This wheel takes the drive from a robot's swivel motor to the hollow shaft at the centre of the base, and 300 are needed a year. Measured upward from a Ø100 shoulder on that shaft, its seat is Ø90.06 and 25 mm long, with a 5 × 5 × 16 key centred at 11 mm that stands 2 mm proud; the motor's pinion has 29 teeth of module 2, lies 133 mm off the shaft's axis and spans −1 to 21 mm. The wheel runs in grease at up to 825 rpm with about 200 N m at peak, reversing, inside a room of 112 mm radius whose floor is at −13 mm and whose roof is at 25 mm.

A centre distance of 133 mm at module 2 leaves 133 − 14.5 × 2 = 104 mm of pitch radius, so the wheel has 104 teeth. Its tips reach Ø212 and clear the room by 6 mm.

The tooth force is 200 N m ÷ 0.104 m = 1.9 kN, reversing at each stop. I use 16MnCr5, turned, hobbed and case-hardened. The teeth are 20 mm wide, so the pinion overlaps them by 1 mm on each side and a small axial error costs no contact.

The bore is ground to Ø90 after hardening, which makes it 0.06 mm tight on the seat. The wheel goes on warm, against the shoulder, and needs no screws. A through keyway 5 mm wide backs up the shrink fit: if the key had to carry everything, it would see 200 ÷ 0.045 ÷ (5 × 16) = 56 MPa in shear and, on the 11 mm of flank between its round ends, a pressure of 200 ÷ 0.045 ÷ (2 × 11) = 202 MPa, which a key of C45 still bears. The disc is left solid, which keeps the work before hardening to turning, hobbing and one keyway.

CAD program (CadQuery, mm):

```python
"""Centre wheel. The shaft's shoulder, from which the brief measures, is at z = 51; up is +Z."""

import math
import cadquery as cq

MODULE, BACKLASH = 2, 0.04
CENTRE_TEETH = 104
BIG_KEY = (5, 16)
KEY_DEPTH = {5: 3, 3: 1.8}


def cos(degrees):
    return math.cos(math.radians(degrees))


def involute(module, teeth, radius, backlash):
    """Half the angle, in radians, that a 20 degree tooth takes at a radius."""
    pitch = module * teeth / 2
    roll = lambda r: math.tan(a := math.acos(min(1, pitch * cos(20) / r))) - a
    return (math.pi * module / 2 - backlash) / (2 * pitch) + roll(pitch) - roll(radius)


def spur_teeth(wheel, module, teeth, start, end):
    """Cuts the gaps of a spur gear whose first tooth points along X."""
    pitch = module * teeth / 2
    root, tip = pitch - 1.25 * module, pitch + module
    radii = [root + (tip + 0.2 - root) * t for t in (0, 0.15, 0.5, 1)]
    half = [math.pi / teeth - involute(module, teeth, r, BACKLASH) for r in radii]
    left = [(r * math.cos(a), r * math.sin(a)) for r, a in zip(radii, half)]
    right = [(x, -y) for x, y in left]
    gap = (
        cq.Workplane("XY", origin=(0, 0, start))
        .moveTo(*left[0])
        .lineTo(*right[0])
        .spline(right[1:], includeCurrent=True)
        .lineTo(tip + 2, 0)
        .lineTo(*left[-1])
        .spline(left[-2::-1], includeCurrent=True)
        .close()
        .extrude(end - start)
        .val()
    )
    gaps = (
        cq.Workplane("XY")
        .polarArray(0, 180 / teeth, 360, teeth)
        .eachpoint(lambda location: gap.moved(location))
    )
    return wheel.cut(gaps)


def key_top(d, key):
    return d / 2 + key[0] - KEY_DEPTH[key[0]] + 0.3


def tip(module, teeth):
    return module * (teeth + 2)


CENTRE_FIT = 90
CENTRE_RIM = (51, 71)
CENTRE_WHEEL_TOOTHING = (MODULE, CENTRE_TEETH, *CENTRE_RIM)

width = CENTRE_RIM[1] - CENTRE_RIM[0]

# with a lead-in on each outer corner
wheel = (
    cq.Workplane("XY", origin=(0, 0, CENTRE_RIM[0]))
    .circle(tip(MODULE, CENTRE_TEETH) / 2)
    .circle(CENTRE_FIT / 2)
    .extrude(width)
    .edges("%CIRCLE")
    .chamfer(0.5)
)
wheel = spur_teeth(wheel, *CENTRE_WHEEL_TOOTHING)

# A keyway along Z, on the side of +X.
keyway = cq.Workplane("XY", origin=(0, 0, CENTRE_RIM[0])).box(
    key_top(CENTRE_FIT, BIG_KEY), BIG_KEY[0], width, centered=(False, True, False)
)

result = wheel.cut(keyway)
```
